- Purpose: an arm on a gear motor's slipping clutch that swings a ball machine's body from side to side by pushing against a fixed roller.
- Datum: the motor shaft's axis.
- Clutch: barrel 19.96 mm; the arm is gripped between a lining and a disc spring, both 40 mm outside, which leave 3 mm for it.
- Roller: 14 mm diameter, axis parallel to the shaft. It is 96 from the shaft in mid-travel and 101.6 at the hard stops, where the arm has swung 32° either way.
- Load: the clutch slips at about 5.5 N m.
- The arm must reverse without a noticeable jerk.
- Dry, dusty surroundings under the machine.
- Needed: 3,000 a year.

Because the roller's distance from the shaft changes by 5.6 as the body turns, the arm takes it in a slot and not in a hole. The slot is 14.3 wide for the 14 mm roller, tight enough to keep the reversing play at 0.3. It runs 1.5 past the roller at both ends, so the roller never reaches the slot's ends.

The clutch fixes the thickness at 3 mm, and a flat laser-cut plate of DC01 steel suits it. The plate is tumbled to take off burrs that would score the lining, then zinc-plated.

Round the 20.2 hole the outline has a radius of 21, which covers the whole lining. It tapers to a radius of 14 at the slot's far end, leaving almost 7 of metal on each side. At slip the roller's 5.5 / 0.096 = 57 N gives 57 x 76 / (3 x 39² / 6) = 6 MPa beside the clutch.

The model, in FreeCAD:

```python
"""Pan crank. It is gripped between the clutch's lining and its spring, and its slot takes the chassis' roller. Its length keeps the side force on the motor's shaft low."""

import math
import FreeCAD as App
import Part
from FreeCAD import Vector

PLATE = 3
PAN_STOP = 20.5
PAN_MOTOR_R = 57
PAN_ROLLER_R = 153
PAN_CRANK_END, PAN_SLOT_PLAY, PAN_SLOT_SPARE = 14, 0.3, 1.5
PAN_ROLLER_D = 14
CLUTCH_D = 40
CLUTCH_BARREL = 20


def polar(radius, degrees, about=(0, 0)):
    return Vector(about[0] + radius * math.cos(math.radians(degrees)), about[1] + radius * math.sin(math.radians(degrees)), 0)


def crank_reach(pan):
    """How far from the pan motor's shaft the roller lies in the crank's slot, at that pan angle."""
    return polar(PAN_MOTOR_R, pan).distanceToPoint(Vector(PAN_ROLLER_R, 0, 0))


def belt(u0, r0, u1, r1):
    """The face within a band round two circles on the x axis, at u0 and u1, listed from left to right."""
    out = math.degrees(math.acos((r0 - r1) / (u1 - u0)))
    a, b = polar(r0, out, (u0, 0)), polar(r0, -out, (u0, 0))
    c, d = polar(r1, -out, (u1, 0)), polar(r1, out, (u1, 0))
    edges = [
        Part.Arc(a, Vector(u0 - r0, 0, 0), b).toShape(),
        Part.LineSegment(b, c).toShape(),
        Part.Arc(c, Vector(u1 + r1, 0, 0), d).toShape(),
        Part.LineSegment(d, a).toShape(),
    ]
    return Part.Face(Part.Wire(edges))


near, far = crank_reach(0) - PAN_SLOT_SPARE, crank_reach(PAN_STOP) + PAN_SLOT_SPARE
slot_r = (PAN_ROLLER_D + PAN_SLOT_PLAY) / 2

crank = belt(0, CLUTCH_D / 2 + 1, far, PAN_CRANK_END).extrude(Vector(0, 0, PLATE))
crank = crank.cut(belt(near, slot_r, far, slot_r).extrude(Vector(0, 0, PLATE)))
crank = crank.cut(Part.makeCylinder((CLUTCH_BARREL + 0.2) / 2, PLATE))

result = crank
Part.show(result)
```
